The servo that moves the left aileron sits inside the wing and should come out with the cover under it. Design that cover.

Datum: the middle of the opening in the wing's lower skin.
- Opening: 88 mm along the span, 72 mm along the chord, 6 mm corners. A frame behind its edge takes a cover 1.8 mm thick, flush with the curved skin.
- Servo: case 40 × 20 × 39 mm, lying on its side with its shaft along the span. Its four mounting holes are on 48 × 10 mm, 18 mm inboard of the arm, 14 mm ahead of the shaft and 34 mm behind it.
- Arm: 3 mm thick, 25 mm long, pointing down through the cover. Its shaft is 14.3 mm outboard, 9 mm forward and 12 mm above the outer face.
- Pushrod force: 80 N at stall, along the chord.
- Airflow, rain. 40 a year.

If the servo comes out with its cover, the cover must carry the pushrod's force. I make both as one piece of sintered PA12: a curved 1.8 mm skin with the servo's posts grown on it. No tool is needed for 40 a year.

Two posts stand at the ends of the case, each 6.9 mm thick along the chord and 9 mm along the span. The servo's ears lie on them, held by four screws in 2.3 mm pilot holes. At stall the screws pass 80 N into the two posts about 10 mm above the skin. This bends them with 800 N·mm, roughly 6 MPa. The arm stands outboard of the posts, and the twist from that adds about 5 MPa. PA12 carries both easily.

With screws at its corners alone, the skin under the posts would be too soft, though. The pushrod pulls 13 mm below it and tips the cover with about 1040 N·mm, which is 19 N outward at one post, between screws 76 mm apart. Even if half the cover's width resists, 1.8 mm of PA12 (1700 MPa) would give by about 5 mm, and the servo would tilt by some 5°. So four more 2.2 mm screws hold the cover beside the posts: 19 mm inboard and 6 mm outboard of the opening's middle, 31 mm ahead of it and 31 mm behind. They are 25 mm apart along the span, and by the same sum the skin gives by 0.2 mm.

I ask the frame's designer for four bosses to match, like those at its corners: 7 mm across, reaching 8 mm in from the outer face, with 1.7 mm pilot holes.

The arm passes a slot 5 mm wide and 43 mm long, so it can swing fore and aft.

The cover has 0.4 mm of gap round it. Four 2.2 mm screws near the corners, 76 × 56 mm apart, and the four beside the posts tie it to the frame, with their heads sunk 0.5 mm.

The model, in build123d:

```python
"""Servo hatch left, as it lies in the wing: x outboard from the aircraft's middle, y aft from the leading edge, z up from the chord line.

The middle of the opening, on the outer face, is at (1171, 156, -8.8).
"""

import math
from types import SimpleNamespace as Sizes
from build123d import *

SEAM = 0.08
CUT, KEEP = Mode.SUBTRACT, Mode.INTERSECT
Y = Vector(0, 1, 0)
Z = Vector(0, 0, 1)
CLEAR = {2.2: 2.4, 2.9: 3.2, 3: 3.4, 4: 4.5, 5: 5.5, 6: 6.6}  # clearance holes
PILOT = {2.2: 1.7, 2.9: 2.3}  # pilot holes of tapping screws
HATCH_GAP = 0.4
ROOT_X = 110
TIP_X = 1460
ROOT_CHORD = 328
TIP_CHORD = 288
THICK, CAMBER, SKIN = 0.13, 0.03, 1.5
AILERON_X = 917
PANEL = Sizes(y=187, size=(90, 66), corner=9, ledge=5, lap=7, thick=1.8, x={"right": 266, "left": 700})
SERVO_HATCH = Sizes(x=1171, y=156, size=(88, 72), corner=6)
POST_SCREWS = [(-19, -31), (6, -31), (-19, 31), (6, 31)]  # beside the servo's posts, from the middle of its hatch: they keep the skin there from bending
AILERON = Sizes(chord=59, half=8.7, horn=30, hinges=(-235, -80, 80, 235), travel=25, droop=30, slope=4.5, z=4.9, x=1188, half_long=268)
SERVO = Sizes(case=(-10, 30), wide=20, top=-5, seat=-18, flange=2.5, bottom=-44, ears=7, holes=[(x, y) for x in (-14, 34) for y in (-5, 5)], arm=25, spline=6)
LONG_LINK = 90


def frame(origin, z=Z, x=None):
    return Location(Plane(origin=origin, z_dir=z) if x is None else Plane(origin=origin, x_dir=x, z_dir=z))


def point(place, x=0, y=0, z=0):
    return (place * Pos(x, y, z)).position


def way(place, axis):
    return point(place, *axis) - place.position


def round_(place, d, z0, z1, mode=Mode.ADD):
    """A boss, or with CUT a hole, along the z of that place."""
    with Locations(place * Pos(0, 0, (z0 + z1) / 2)):
        Cylinder(d / 2, abs(z1 - z0), mode=mode)


def block(place, xs, ys, zs, mode=Mode.ADD):
    with Locations(place * Pos(sum(xs) / 2, sum(ys) / 2, sum(zs) / 2)):
        Box(abs(xs[1] - xs[0]), abs(ys[1] - ys[0]), abs(zs[1] - zs[0]), mode=mode)


def prism(place, sketch, z0, z1, mode=Mode.ADD):
    extrude(place * Pos(0, 0, z0) * sketch, amount=z1 - z0, dir=way(place, Z), mode=mode)


def rounded(size, corner, grow=0):
    with BuildSketch() as sketch:
        RectangleRounded(size[0] + 2 * grow, size[1] + 2 * grow, corner + grow)
    return sketch.sketch


def mirrored(piece):
    with BuildPart() as part:
        add(mirror(piece, Plane.YZ, mode=Mode.PRIVATE))
    return part.part


def spline(points):
    return Edge.make_spline(points, parameters=list(range(len(points))))


def band(one, other):
    """Two curves that run side by side, closed at both ends."""
    return Wire([spline(one), Edge.make_line(one[-1], other[-1]), spline(other[::-1]), Edge.make_line(other[0], one[0])])


def steps(a, b, step):
    count = max(math.ceil(abs(b - a) / step), 1)
    return [a + (b - a) * k / count for k in range(count + 1)]


SIDE_VIEW = Location(Plane.YZ)  # sketch in y and z, extrude along x


def foil(chord, u, side, thick=THICK, camber=CAMBER, edge=SKIN + SEAM):
    """Height of a NACA four-digit section with a blunt trailing edge, at the share u of its chord; side 1 is the upper."""
    half = 5 * thick * (0.2969 * math.sqrt(u) - 0.126 * u - 0.3516 * u**2 + 0.2843 * u**3 - 0.1036 * u**4)
    mean = camber * (1 - ((u - 0.4) / (0.4 if u < 0.4 else 0.6)) ** 2)
    return chord * (mean + side * half) + side * edge * u


def foil_curve(x, nose, chord, side, depth=0, end=1.0, start=0.0, **shape):
    """Points from the nose aft on one side of a section, that deep under its surface."""
    points = []
    for s in steps(math.sqrt(start), math.sqrt(end), (math.sqrt(end) - math.sqrt(start)) / 23.5):
        a, b = max(s - 1e-4, 0) ** 2, (s + 1e-4) ** 2
        along = Vector(0, chord * (b - a), foil(chord, b, side, **shape) - foil(chord, a, side, **shape)).normalized()
        inward = Y if s == 0 else -Z * side if s > 0.9999 else Vector(0, along.Z, -along.Y) * side
        points.append(Vector(x, nose + chord * s * s, foil(chord, s * s, side, **shape)) + inward * depth)
    return points


def chord(x):
    return ROOT_CHORD + (TIP_CHORD - ROOT_CHORD) * (x - ROOT_X) / (TIP_X - ROOT_X)


def wing_z(x, y, side, depth=0):
    slope = (foil(chord(x), (y + 0.1) / chord(x), side) - foil(chord(x), y / chord(x), side)) / 0.1
    return foil(chord(x), y / chord(x), side) - side * depth * math.hypot(1, slope)


def on_wing(x, y, side, depth=0):
    """A place on the wing's skin: z outward, x along the span."""
    p = lambda dx, dy: Vector(x + dx, y + dy, wing_z(x + dx, y + dy, side))
    n = (p(1, 0) - p(-1, 0)).cross(p(0, 1) - p(0, -1)).normalized() * side
    return frame(p(0, 0) - n * depth, n, p(1, 0) - p(-1, 0))


def wing_layer(x, side, outer, inner):
    """The layer between two depths under one skin, round a hatch at x."""
    return Solid.make_loft([band(*(foil_curve(at, 0, chord(at), side, depth, 0.8, 0.3) for depth in (outer, inner))) for at in (x - 70, x + 70)], True)


def corners_of(x, y):
    return [(a * x, b * y) for b in (-1, 1) for a in (-1, 1)]


def hinge_frame(p, q, x):
    """On the line from p to q, at x: its own x along the hinge, y aft."""
    return frame(p + (q - p) * ((x - p.X) / (q.X - p.X)), Z, q - p)


AILERON_HINGE = hinge_frame(*(Vector(x, chord(x) - AILERON.chord, AILERON.z) for x in (AILERON_X, TIP_X)), AILERON.x)
AILERON_SERVO = AILERON_HINGE * Pos(0, -LONG_LINK, -1.7) * Rot(3, 0, 0) * SIDE_VIEW


def skin_opening(hand, side):
    """The middle, size and corner radius of the hatch in that skin."""
    return ((PANEL.x[hand], PANEL.y), PANEL.size, PANEL.corner) if side > 0 else ((SERVO_HATCH.x, SERVO_HATCH.y), SERVO_HATCH.size, SERVO_HATCH.corner)


def hatch_screws(hand, side):
    (x, y), size, _ = skin_opening(hand, side)
    spots = [(x, y + end * (size[1] / 2 - 6)) for end in (-1, 1)] if side > 0 else [(x + a, y + b) for a, b in corners_of(size[0] / 2 - 6, size[1] / 2 - 8) + POST_SCREWS]
    return [on_wing(*spot, side) for spot in spots]


hand = "left"
side = -1

(x, y), size, corner = skin_opening(hand, side)
with BuildPart() as part:
    add(wing_layer(x, side, 0, PANEL.thick))
    prism(Pos(x, y), rounded(size, corner, -HATCH_GAP), -50, 50, KEEP)
    if side < 0:  # the servo's posts, and its arm's slot
        for end, out in zip(SERVO.case, (-1, 1)):
            block(AILERON_SERVO, (end + out * 0.3, end + out * (SERVO.ears + 0.2)), (-11.5, 9), (SERVO.seat - 9, SERVO.seat))
        for u, v in SERVO.holes:
            round_(AILERON_SERVO * Pos(u, v), PILOT[2.9], SERVO.seat - 9, SERVO.seat, CUT)
        block(AILERON_SERVO, (-23, 20), (-20, 0), (-2.5, 2.5), CUT)
    for place in hatch_screws(hand, side):
        round_(place, CLEAR[2.2], -3, 1, CUT)
        round_(place, 4.8, -0.5, 1, CUT)

result = part.part if hand == "left" else mirrored(part.part)
```
